- Front of a serving robot's head, round its touch screen; it should look like one piece with the screen's dark glass.
- Datum: middle of the screen, on the head's front plane, which leans 11 degrees rearward; heights run along that plane.
- Screen: glass 236 x 134 x 1 mm, to lie flush on tape; behind it a display 184 x 115 mm, 7 mm deep.
- Frame: a sheet 14 mm behind the front plane. Tapping screws, 3.5 mm, come forward through it at y = ±150, heights -16 and 38.
- White head shell on both sides: its opening is about 417 mm wide below and 406 above.
- The panel under the head ends at height -71.
- The head's top starts at height 85 and slopes up rearward, 11 degrees from level; its crest, where another cover begins, is 27 mm farther back, measured level.
- Load: finger pressure on the screen.
- 2,000 a year.

Guests look straight at this part, so it has no screws in front and gets its gloss from a polished mould. PC-ABS, 2.5 mm thick, takes the constant pressing better than plain ABS would.

The glass lies in a recess 1.2 mm deep. Inside that recess an opening of 188 x 119 mm lets the display through with 2 mm to spare. What remains is a ledge 24 mm wide at the sides and 7.5 mm above and below, on which the tape holds the glass.

Four bosses reach back to the frame and take its screws, so finger pressure goes into the frame near the screen's ends. Their walls are 2.1 mm thick at the root, 84% of the cover's 2.5 mm, where about 60% is the usual limit; but 60% would be 1.5 mm, which is thin round a 3.5 mm tapping screw. With a plain foot, the largest ball that fits into the plastic where wall and face meet would be 2.8 mm across, and sink marks would be likely to show in the gloss beside the screen. So a groove 2 mm wide and 0.75 mm deep runs round each foot, and the screw's hole ends level with the groove's floor. Both leave 1.75 mm of the face, and the largest ball is 1.75 + 1.05² / 1.75 = 2.4 mm across: the plastic there is no thicker than the rest of the cover. At the top the cover turns over the brow with a 16 mm radius and runs back to just short of the crest. The seam there lies on top of the head, out of the guest's view. At the sides it stays 0.5 mm inside the white shell.

The model, in build123d:

```python
"""Face cover."""

import functools
import math
from build123d import *

BASE_PLAN = (243, 222, 132, 1800, 1000)
MAST_PLANS = {250: BASE_PLAN, 450: (243, 222, 131, 1900, 1000), 650: (242, 221.5, 124, 2400, 1000),
              850: (240, 219.5, 111, 3200, 1000), 1050: (236, 215.5, 100, 4000, 1000), 1250: (231, 209, 95, 4000, 1000)}
THIN = 2.5  # black covers
LIP = 6
GAP = 0.5  # seams
DRAFT = 0.6
FAR = 300  # beyond the skin on every side
LEAN = 11
PILLAR_X = -140
CREST_X, CREST_Z, TOP_SLOPE, BROW_R = 122, 1214, 11, 16
SCREEN_W, SCREEN_H, SCREEN_AT, GLASS_T = 236, 134, 1146, 1
DISPLAY_W, DISPLAY_H = 184, 115  # an 8 inch 16:10 panel behind the glass
LEANING = Location((PILLAR_X, 0, 0), (0, LEAN, 0))
FACE_FROM, FACE_SCREWS = 1075.5, [(y, w) for y in (-150, 150) for w in (1130, 1184)]
FRAME_U = 14
GROOVE_D, GROOVE_FLOOR = 10.9, 1.75  # round each boss's foot, against sink marks; the floor is measured from the front plane
LOW = (Align.CENTER, Align.CENTER, Align.MIN)


def slope(degrees):
    return math.tan(math.radians(degrees))


def front_x(z):
    """The x of the head's front plane at height z; here and in HEAD_VIEW, z is plumb and starts at the floor."""
    return PILLAR_X + z * slope(LEAN)


def meet(x, z, degrees, behind=0):
    """Where a line that rises rearward through (x, z) crosses the head's front plane, or a parallel behind it."""
    height = (z + (PILLAR_X + behind - x) * slope(degrees)) / (1 - slope(LEAN) * slope(degrees))
    return front_x(height) + behind, height


def corner_centre(plan):
    """The centre of the corner arc that is tangent to the side arc and the end arc."""
    a, b, r, side_r, end_r = plan
    side, end = Vector(0, b - side_r), Vector(a - end_r, 0)
    way, apart = (end - side).normalized(), (end - side).length
    along = ((side_r - r) ** 2 - (end_r - r) ** 2 + apart ** 2) / (2 * apart)
    return side + way * along + Vector(way.Y, -way.X) * math.sqrt((side_r - r) ** 2 - along ** 2)


def plan_face(plan, inset=0):
    """A plan of eight tangent arcs, drawn in by inset."""
    centre = corner_centre(plan)
    a, b, r, side_r, end_r = (size - inset for size in plan)
    p = centre + (centre - Vector(0, b - side_r)).normalized() * r
    q = centre + (centre - Vector(a - end_r, 0)).normalized() * r
    points = [(q.X, -q.Y), (q.X, q.Y), (p.X, p.Y), (-p.X, p.Y), (-q.X, q.Y), (-q.X, -q.Y), (-p.X, -p.Y), (p.X, -p.Y)]
    with BuildSketch() as face:
        with BuildLine():
            for start, end, radius in zip(points, points[1:] + points[:1], (end_r, r, side_r, r) * 2):
                RadiusArc(start, end, -radius)
        make_face()
    return face.sketch


def outline(corners, inset=0):
    """A polygon of (p, q, radius) corners, drawn in by inset."""
    points = [Vector(p, q) for p, q, _ in corners]
    turn = math.copysign(1, sum(a.cross(b).Z for a, b in zip(points, points[1:] + points[:1])))
    moved, radii = [], []
    for k, (_, _, radius) in enumerate(corners):
        ways = [(b - a).normalized() for a, b in ((points[k - 1], points[k]), (points[k], points[(k + 1) % len(points)]))]
        first, second = (Vector(-way.Y, way.X) * turn for way in ways)
        moved.append(points[k] + (first + second) * inset / (1 + first.dot(second)))
        radii.append(radius and radius - math.copysign(1, ways[0].cross(ways[1]).Z * turn) * inset)
    with BuildSketch() as face:
        Polygon(*(moved if turn > 0 else moved[::-1]), align=None)
        for point, radius in zip(moved, radii):
            if radius:
                fillet(face.vertices().sort_by_distance(point)[0], radius)
    return face.sketch


def rectangle(width, height, radius, at=(0, 0)):
    return [(at[0] + p * width / 2, at[1] + q * height / 2, radius) for p, q in ((-1, -1), (1, -1), (1, 1), (-1, 1))]


def drafted(shape, start, end, draft=0, inset=0, plane=Plane.XY):
    """A plan or a list of corners, drawn from start to end along the plane's normal and narrowing by the draft on the way."""
    face = plan_face if isinstance(shape, tuple) else outline
    with BuildPart() as body:
        if draft:
            ends = (start, inset), (end, inset + abs(end - start) * slope(draft))
            loft([plane.offset(at) * face(shape, by) for at, by in ends], ruled=True)
        else:
            extrude(plane.offset(start) * face(shape, inset), end - start, dir=plane.z_dir)
    return body.part


def peg(d, length, draft=1):
    """A round boss or core pin from z = 0 to length, d across at z = 0, narrowing by the draft."""
    with BuildPart() as body:
        Cone(d / 2, d / 2 - length * slope(draft), length, align=LOW)
    return body.part


def facing(point, way):
    """A place at the point whose z axis looks along the way."""
    return Plane(point, z_dir=way).location


@functools.cache
def mast_skin(inset=0):
    with BuildPart() as skin:
        loft([Plane.XY.offset(z) * plan_face(plan, inset) for z, plan in MAST_PLANS.items()])
    return skin.part


def moulding(form, room):
    """A moulded piece is its outer form less the room that the core leaves."""
    with BuildPart() as piece:
        add(form)
        add(room, mode=Mode.SUBTRACT)
    return piece.part


HEAD_VIEW = [(front_x(900), 900, 0), (FAR, 900, 0), (FAR, CREST_Z + (FAR - CREST_X) * slope(TOP_SLOPE), 0), (*meet(CREST_X, CREST_Z, TOP_SLOPE), BROW_R)]


@functools.cache
def face_cover_bodies():
    """x runs rearward from the front plane, square to it; z runs up along the plane, and the screen's middle lies at z = 1146."""
    local, screen = LEANING.inverse(), rectangle(SCREEN_W, SCREEN_H, 4, (0, SCREEN_AT))
    with BuildPart() as form:
        add(local * drafted(HEAD_VIEW, -FAR, FAR, plane=Plane.XZ))
        with Locations((0, 0, FACE_FROM)):
            Box(FAR, 2 * FAR, FAR, align=LOW, mode=Mode.INTERSECT)
        add(local * mast_skin(LIP + GAP), mode=Mode.INTERSECT)
        add(drafted(screen, -1, GLASS_T + 0.2, inset=-0.3, plane=Plane.YZ), mode=Mode.SUBTRACT)
        add(drafted(rectangle(DISPLAY_W, DISPLAY_H, 1, (0, SCREEN_AT)), -1, THIN + 1, inset=-2, plane=Plane.YZ), mode=Mode.SUBTRACT)
    with BuildPart() as room:
        add(local * drafted(HEAD_VIEW, -FAR, FAR, inset=THIN, plane=Plane.XZ))
        with Locations(local * Pos(CREST_X - GAP, 0, CREST_Z)):
            Box(FAR, 2 * FAR, 2 * FAR, align=(Align.MIN, Align.CENTER, Align.CENTER))
        for y, w in FACE_SCREWS:
            add(facing((THIN + 1, y, w), (-1, 0, 0)) * peg(GROOVE_D, THIN + 1 - GROOVE_FLOOR))
            add(facing((FRAME_U, y, w), (-1, 0, 0)) * peg(6.6, FRAME_U - 1, -DRAFT), mode=Mode.SUBTRACT)
            add(facing((FRAME_U + 1, y, w), (-1, 0, 0)) * peg(2.9, FRAME_U + 1 - GROOVE_FLOOR, GAP))
    return form.part, room.part


result = moulding(*face_cover_bodies())
```
